Under a 23 g toy quadcopter hangs a pouch cell that children must not reach without a tool. Design what encloses it and the board above it. In mm, from ground and craft centre, tail toward +x:

- Deck underside at z 12, with 0.9 screw pilots 3.0 deep at (0, ±17.6).
- Cell 17 along x, 27 along y, from z 3.2 to 9.2; soft pad below, 0.7 fitted.
- Board 51.4 x 11.2, underside z 9.9, with a 9 wide tongue, 0.8 long, at the tail that carries a slide switch.
- Charging socket pointing down at (19.4, 0), mouth 8.0 across y by 3.0, ending at z 4.9. Lamp at (24.3, 4.9).
- Four pairs of 0.5 motor leads entering near x ±11.5 at z 8.8.
- Five 0.7 cell leads, from the cell's +y end round its front side to a plug under the board at x -20, which reaches down to z 8.35.
- Four 1.7 pegs from the deck at (±8.05, ±13.05), down to z 9.9.

In a hard landing it meets the ground with about 130 N, which should bypass the cell. We build 60,000 yearly.

The landing load sets the shape: a box whose 0.75 mm walls run from the floor straight up to the deck, unbroken at both sides and at the corners. The floor lies at z 1.75, just under the pad. Inside, the cell has about 0.4 mm a side at its foot. The four deck pegs lead the box's corners into place.

A narrower keel, 53.4 x 13.2 mm at the rim, covers the board fore and aft. It flares into the box at 45 degrees, which gives the cell's leads a way round the pouch. Its floor is at z 4.9, level with the socket's mouth, and rises toward nose and tail.

I mould it in polypropylene, for toughness and low mass. Everything opens along the mould's travel: notches in the rim for leads and switch, a 1.4 mm lamp hole, and an 8.6 x 3.6 mm port that widens inward, so it finds the socket as the tray goes on. Two ears, 1.2 mm thick, take 1.2 x 4 mm screws.

The part in CadQuery (millimetres):

```python
"""Belly tray."""

import math
import cadquery as cq

WALL = 0.7
LOW_WALL = 0.75  # the tray's walls and floor, which take the landings
DRAFT = 1.0
LEAD_IN = 0.3
BOTTOM_Z = 12.0
ROTOR_AT = 17.6
ARM_W = 5.6
FIT = 0.2
CLEAR_D = 1.4
BOARD_L, BOARD_W, BOARD_T, BOARD_R = 51.4, 11.2, 0.8, 0.5
TONGUE_W = 9.0
BOARD_TOP = BOTTOM_Z - 1.3
BOARD_Z = BOARD_TOP - BOARD_T
USB_H = 5.0
USB_X = 19.4
USB_LIP = (8.0, 3.0)
USB_PLAY = 0.3
LAMP_AT = (24.3, 4.9)
MOTOR_SOCKET = (11.5, 2.95)
CELL_T = 6.0
CELL_PAD_FITTED = 0.7
CELL_TOP = BOARD_Z - CELL_PAD_FITTED
CELL_Z = CELL_TOP - CELL_T
TRAY_L, TRAY_W, TRAY_R = 29.6, 19.6, 1.75
TRAY_Z = CELL_Z - CELL_PAD_FITTED - LOW_WALL
KEEL_L, KEEL_W, KEEL_R, KEEL_FLARE = BOARD_L + 2.0, BOARD_W + 2.0, BOARD_R + 1.0, 14.4
KEEL_Z = BOARD_Z - USB_H
KEEL_RAMPS = [(-8.0, 8.5), (22.0, -28.0)]  # where the keel's floor begins to rise toward nose and tail, and at what angle
EAR_D, EAR_T = ARM_W, 1.2
EARS = [(0, j * ROTOR_AT) for j in (-1, 1)]
LEAD_NOTCH_W, NOTCH_Z, LAMP_HOLE = 3.6, 8.2, 1.4


def lean(height, angle=DRAFT):
    """How far a drafted face moves over that height."""
    return abs(height) * math.tan(math.radians(angle))


def drafted(plan, root_z, tip_z, angle=DRAFT):
    """The plan hung from root_z, narrowing toward tip_z."""
    return (
        cq.Workplane("XY", origin=(0, 0, root_z))
        .placeSketch(plan)
        .extrude(root_z - tip_z, taper=angle)
        .mirror("XY", (0, 0, root_z))
    )


def tray_outline(inset=0.0):
    return cq.Sketch().rect(TRAY_W - 2 * inset, TRAY_L - 2 * inset).vertices().fillet(TRAY_R - inset)


def keel_outline(inset=0.0):
    """It flares at 45 degrees into the cell's box, which gives the cell's leads their way round the pouch."""
    side, knee, root = KEEL_W / 2 - inset, KEEL_FLARE - lean(inset, 22.5), TRAY_W / 2 - 2 * WALL
    quarter = [(KEEL_L / 2 - inset, side), (knee, side), (root, side + knee - root)]
    half = quarter + [(-x, y) for x, y in quarter[::-1]]
    outline = half + [(x, -y) for x, y in half[::-1]]
    return cq.Sketch().polygon(outline + outline[:1]).vertices(">X or <X").fillet(KEEL_R - inset)


def tray_body(inset=0.0):
    """Box and keel, drafted and with rounded bottom edges: their outside, or the room in them."""
    radius = 1.5 * LOW_WALL - inset
    keel = drafted(keel_outline(inset), BOTTOM_Z, KEEL_Z + inset)
    for x, angle in KEEL_RAMPS:
        below = (
            cq.Workplane("XY", origin=(x, 0, KEEL_Z))
            .transformed(rotate=(0, angle, 0))
            .workplane(offset=inset)
            .rect(200, 200)
            .extrude(-50)
        )
        keel = keel.cut(below)
    # The floor's outer edges, without the two creases where the ramps begin
    keel = (
        keel.faces()
        .sort(lambda f: f.Center().z)[:3]
        .edges()
        .filter(lambda e: abs(e.Center().y) > 1 or abs(e.Center().x) > KEEL_L / 2 - 2)
        .fillet(radius)
    )
    box = drafted(tray_outline(inset), BOTTOM_Z, TRAY_Z + inset).faces("<Z").edges().fillet(radius)
    return box.union(keel)


# Ears for the two screws
ears = (
    cq.Workplane("XY", origin=(0, 0, BOTTOM_Z))
    .slot2D(EARS[1][1] - EARS[0][1] + EAR_D, EAR_D, 90)
    .pushPoints(EARS)
    .circle(CLEAR_D / 2)
    .extrude(-EAR_T)
)
tray = tray_body().union(ears)

# The room, with a lead-in for the cell and the pegs
tray = tray.cut(tray_body(LOW_WALL))
tray = tray.cut(drafted(tray_outline(LOW_WALL - FIT), BOTTOM_Z, BOTTOM_Z - 2 * LEAD_IN, 30))

# Notches for the motor leads and the switch
across_flare = KEEL_W / 2 + KEEL_FLARE - MOTOR_SOCKET[0] - LOW_WALL / math.sqrt(2)
notches = (
    cq.Sketch()
    .push([
        cq.Location((i * MOTOR_SOCKET[0], j * across_flare, 0), (0, 0, 1), -45 * i * j)
        for i in (-1, 1)
        for j in (-1, 1)
    ])
    .rect(LEAD_NOTCH_W, 2 * WALL)
    .reset()
    .push([(KEEL_L / 2, 0)])
    .rect(4 * WALL, TONGUE_W + 2 * BOARD_R)
    .reset()
)
tray = tray.cut(drafted(notches, BOTTOM_Z, NOTCH_Z))

# The keel's floor holds the mouth of the charging socket, and has a window under the lamp
port_l, port_w = [size + 2 * (USB_PLAY + lean(LOW_WALL, 20)) for size in USB_LIP[::-1]]
port = cq.Sketch().push([(USB_X, 0)]).rect(port_l, port_w).reset().vertices().fillet(WALL)
tray = tray.cut(drafted(port, KEEL_Z + LOW_WALL, KEEL_Z, 20))
window = cq.Solid.makeCone(
    LAMP_HOLE / 2,
    LAMP_HOLE / 2 + lean(NOTCH_Z - KEEL_Z),
    NOTCH_Z - KEEL_Z,
    cq.Vector(*LAMP_AT, KEEL_Z),
    cq.Vector(0, 0, 1),
)
tray = tray.cut(cq.Workplane(obj=window))

result = tray
```
